The inner end of a drone's removable wing panel is closed by this rib, which slides over two tubes that stick out of the body.

Everything is measured aft from the leading edge, on the chord line.

- Skins bond to its edge: symmetric four-digit aerofoil, chord 987, 40 mm half thickness inside the skin. That is at the rib's inner face. The wing tapers evenly: 780 mm further out its leading edge lies 582 further aft, the chord is 358 and the half thickness 13.5.
- Tubes: 30 mm across at 452, 20 mm at 682. They must slide by hand.
- Main spar, 6 mm thick, starts at 612 and has a tenon 8 high. The rear spar, also 6 mm, starts at 796, where the rib's outline ends; it has a slot 8 high for the rib.
- An electrical plug, 22 × 8 with a latch on top, sits at 642; the rib passes over it as the wing goes on.
- Wing twist of about 50 N·m presses one tube up and the other down.
- At 6 g the panel lifts with 850 N, which reaches the tubes through the holes of this rib and of the next two, 180 and 354 mm further out.
- 120 a year, the same piece left and right.

Twist and lift are the loads to check. Twist first: 50 N·m over the 230 mm between the tubes is about 220 N at each hole. In 6 mm plywood the 20 mm tube then bears with 1.8 MPa, which birch takes easily on its edge. Lift bends the tubes against the same holes, and can press harder than its own 850 N: it acts about 330 mm out, and its 280 N·m, held between two ribs 180 mm apart, makes a couple of about 1,560 N. Even all of that on the 30 mm hole here would be 8.7 MPa, which birch still takes. Holes 0.25 mm over the tubes let the wing slide on by hand without rattling.

A 30 × 22 mm window clears the plug and its latch, with about 16 mm of wood left above and below. The main spar's tenon enters a slot, and the rib's own 8 mm tenon enters the rear spar, so the wing frame locates itself before gluing.

Ahead of the tubes the rib mostly holds the skins in shape. Two slots there, 140 × 36 and 180 × 46 mm, save weight. The piece is flat and the section symmetric, so one laser-cut shape, turned over, serves both wings.

The part in FreeCAD (millimetres):

```python
"""Root rib, flat in XY. x is the station, counted aft from the drone's nose tip: the wing's leading edge, from which the brief measures, is at x = 1798.
The chord line is y = 0, and z = 0 is the face toward the body."""

import math
import FreeCAD as App
import Part
from FreeCAD import Vector

SKIN = 2
BOND = 0.07  # least glue line; skins are bonded with an elastic, gap-filling adhesive that lets them move with heat
SEAM = 0.15  # on each side of a joint that comes apart
FIT = 0.24  # across a glued tenon or pin
PANEL = [(400, 1798, 2785, 40), (1180, 2380, 2738, 13.5)]
ROOT = 400
PLY = 6
JOINERS = {"main": (2250, 30), "rear": (2480, 20)}  # station, diameter
SPAR, WING_END, TENON = 2410, 2600, 8
REAR_SPAR = WING_END - PLY
WING_PLUG = 2440
PLUG_ROOM = (30, 22)
LIGHTENING = [(1930, 0, 140, 36), (2110, 0, 180, 46)]


def between(rows, s):
    """The row at s, on a straight line through the two given rows."""
    first, last = rows
    t = (s - first[0]) / (last[0] - first[0])
    return [a + (b - a) * t for a, b in zip(first[1:], last[1:])]


def four_digit(c):
    """Thickness of a four-digit aerofoil at this share of the chord, 1 at its thickest."""
    return 2.969 * c ** 0.5 - 1.26 * c - 3.516 * c ** 2 + 2.843 * c ** 3 - 1.03 * c ** 4


def aerofoil(rows, s, t):
    """Station and half thickness: t runs from the trailing edge on one side (-1) round the nose (0) to it on the other (1)."""
    nose, tail, thick = between(rows, s)
    return Vector(nose + (tail - nose) * t * t, math.copysign(thick * four_digit(t * t), t), 0)


def foil_point(rows, s, t, depth, span=0):
    """The point of section s this deep under the skin's outside; with span, of a square-edged plate that reaches so much further."""
    along = aerofoil(rows, s, t + 1e-4) - aerofoil(rows, s, t - 1e-4)
    along.normalize()
    out = Vector(-along.y, along.x, 0)
    slope = out.dot(aerofoil(rows, s + 0.5, t) - aerofoil(rows, s - 0.5, t))
    return aerofoil(rows, s, t) + out * ((SKIN - depth) * math.hypot(1, slope) + min(slope * span, 0))


def block(x, length, width):
    """A block through the rib, centred on (x, 0)."""
    return Part.makeBox(length, width, PLY, Vector(x - length / 2, -width / 2, 0))


def slot(u, v, length, width):
    """A round-ended slot along x, of this overall length."""
    r = width / 2
    a, b = u - length / 2 + r, u + length / 2 - r
    edges = [
        Part.LineSegment(Vector(a, v - r, 0), Vector(b, v - r, 0)).toShape(),
        Part.Arc(Vector(b, v - r, 0), Vector(b + r, v, 0), Vector(b, v + r, 0)).toShape(),
        Part.LineSegment(Vector(b, v + r, 0), Vector(a, v + r, 0)).toShape(),
        Part.Arc(Vector(a, v + r, 0), Vector(a - r, v, 0), Vector(a, v - r, 0)).toShape(),
    ]
    return Part.Face(Part.Wire(edges)).extrude(Vector(0, 0, PLY))


def rib_outline(rows, s, end, thickness=PLY):
    """A rib from s to s + thickness, cut off at station end."""
    stations = [-13.6, *range(-13, 14), 13.6]
    points = [foil_point(rows, s + thickness, k / 14, SKIN + BOND, -thickness) for k in stations]
    nose = Part.BSplineCurve()
    nose.interpolate(Points=points, Parameters=[float(k) for k in stations])
    tail = Part.LineSegment(points[-1], points[0])
    rib = Part.Face(Part.Wire([nose.toShape(), tail.toShape()])).extrude(Vector(0, 0, thickness))
    start = rows[0][1] - 50
    return rib.common(Part.makeBox(end - start, 200, thickness + 2, Vector(start, -100, -1)))


def make_root_rib():
    rib = rib_outline(PANEL, ROOT + 2 * SEAM, REAR_SPAR)
    rib = rib.fuse(block(REAR_SPAR, 2 * PLY, TENON)).removeSplitter()

    holes = [block(SPAR + PLY / 2, PLY + FIT, TENON + FIT)]
    for y, diameter in JOINERS.values():
        holes.append(Part.makeCylinder((diameter + 0.25) / 2, PLY, Vector(y, 0, 0)))
    plug = block(WING_PLUG, *PLUG_ROOM)
    holes.append(plug.makeFillet(5, [e for e in plug.Edges if e.BoundBox.ZLength > PLY / 2]))
    holes += [slot(*row) for row in LIGHTENING]
    return rib.cut(holes)


result = make_root_rib()
Part.show(result)
```
